- Cools the power module that drives a centrifuge's motor. One per machine, 2,000 a year.
- The module is 44 x 22 mm and 9 mm high, lies flat on a 1.6 mm circuit board, and gives off 3 W through its top face.
- Datum: centre of that top face, x along the 44 mm side. The module has two 3.2 mm through holes at (−19.75, −0.83) and (19.55, −0.83). The board has matching holes and is still loose when the sink is fitted.
- The board is horizontal, with free space above the module. The air there is nearly still, inside a plastic cover.
- The only mechanical load is the clamping force on the module.

Three watts must pass into nearly still air, so surface matters most. The sink is 50 x 42 mm and 22 mm high: a 6 mm base with six fins, 2 mm thick and 6 mm apart. That exposes about 0.013 m². At an assumed 6 W/m²K the rise is 3 / (6 x 0.013) = 38 K, still to be measured. A plain 6 mm plate of the same outline would offer only a quarter of the surface.

The section is the same all along, so it is sawn from finned 6063-T6 bar, an alloy that extrudes well and conducts heat well. Only two holes are added.

A 5.6 mm head would foul a fin, so the M3 threads are in the base. From below, a 16 mm screw passes 1.6 mm of board and 9 mm of module, which leaves 5.4 mm in the 6 mm base. Six fins leave a gap in the middle, where both holes come out.

The part in OpenSCAD (millimetres):

```openscad
// Heat sink.

$fn = 96;

INVERTER_HOLES = [[-19.75, -0.83], [19.55, -0.83]];
SINK_SIZE = [50, 42, 22];
SINK_BASE = 6;
FINS = 6;
FIN_T = 2;

length = SINK_SIZE[0];
width = SINK_SIZE[1];
height = SINK_SIZE[2];
fillet_r = 0.6;
hole_r = 1.5;
eps = 0.01;

module section() {
    pitch = (width - FIN_T) / (FINS - 1);
    // round the outer corners and the fin roots
    offset(r = -fillet_r) offset(r = 2 * fillet_r) offset(delta = -fillet_r)
        union() {
            translate([-width / 2, 0])
                square([width, SINK_BASE]);
            for (i = [0 : FINS - 1])
                translate([-width / 2 + i * pitch, 0])
                    square([FIN_T, height]);
        }
}

module sink() {
    difference() {
        rotate([90, 0, 90])
            linear_extrude(height = length, center = true)
                section();
        for (at = INVERTER_HOLES)
            translate([at[0], at[1], -eps])
                cylinder(r = hole_r, h = SINK_BASE + 2 * eps);
    }
}

sink();
```
